This pin sits in the crank of a sewing head and drives two levers at up to 2,700 rpm. Measure forwards from the crank's front face.

- The crank is 14.5 mm thick, with a 7.97 mm hole through it.
- The thread lever's needle bearing lies from 0.5 to 8.5 mm.
- The needle link's bearing lies from 9 to 17 mm.
- Both bearings have an 8.02 mm bore, and their needles run straight on the pin.
- A fixed bracket begins at 20 mm.

The link pulls with up to 250 N and the thread lever with about 100 N, both reversing at every turn. The pin also has to keep both levers from sliding off forwards. The bearings are greased. We build 300 heads a year with one pin each.

The needles run on the pin itself, so it must be as hard and smooth as a bearing race. I turn it from 100Cr6, harden it and grind it.

Journal and seat are both 8 mm, so one ground diameter serves both. In the 7.97 mm hole the seat has 0.03 mm of interference and needs no screw. It is 14 mm long and ends within the crank's 14.5 mm.

The journal is 17.2 mm long, which leaves the link 0.2 mm of play under the head. The head is 11 mm across, enough to hold the link's bearing, and only 1.6 mm thick. It ends at 18.8 mm, 1.2 mm short of the bracket.

Bending is highest at the crank's face: 250 x 13 + 100 x 4.5 = 3,700 N mm. On a section modulus of 50 mm³ that is 74 MPa, low for this steel. A small chamfer at the tail leads the pin into its hole.

The part in CadQuery (millimetres):

```python
"""Crank pin."""

import cadquery as cq


CRANK_PIN = (8, 17.2, 8, 14)


def headed_pin(run_d, run_l, seat_d, seat_l):
    """A pin with a thin head, a journal and a seat, along z from under the head."""
    end = run_l + seat_l
    shank = [(run_d / 2, run_l), (seat_d / 2, run_l)] if run_d != seat_d else []
    profile = [
        (0, -1.6),
        (run_d / 2 + 1.2, -1.6),
        (run_d / 2 + 1.5, -1.3),
        (run_d / 2 + 1.5, 0),
        (run_d / 2, 0),
        *shank,
        (seat_d / 2, end - 0.5),
        (seat_d / 2 - 0.3, end),
        (0, end),
    ]
    return cq.Workplane("XZ").polyline(profile).close().revolve(360, (0, 0), (0, 1))


result = headed_pin(*CRANK_PIN)
```
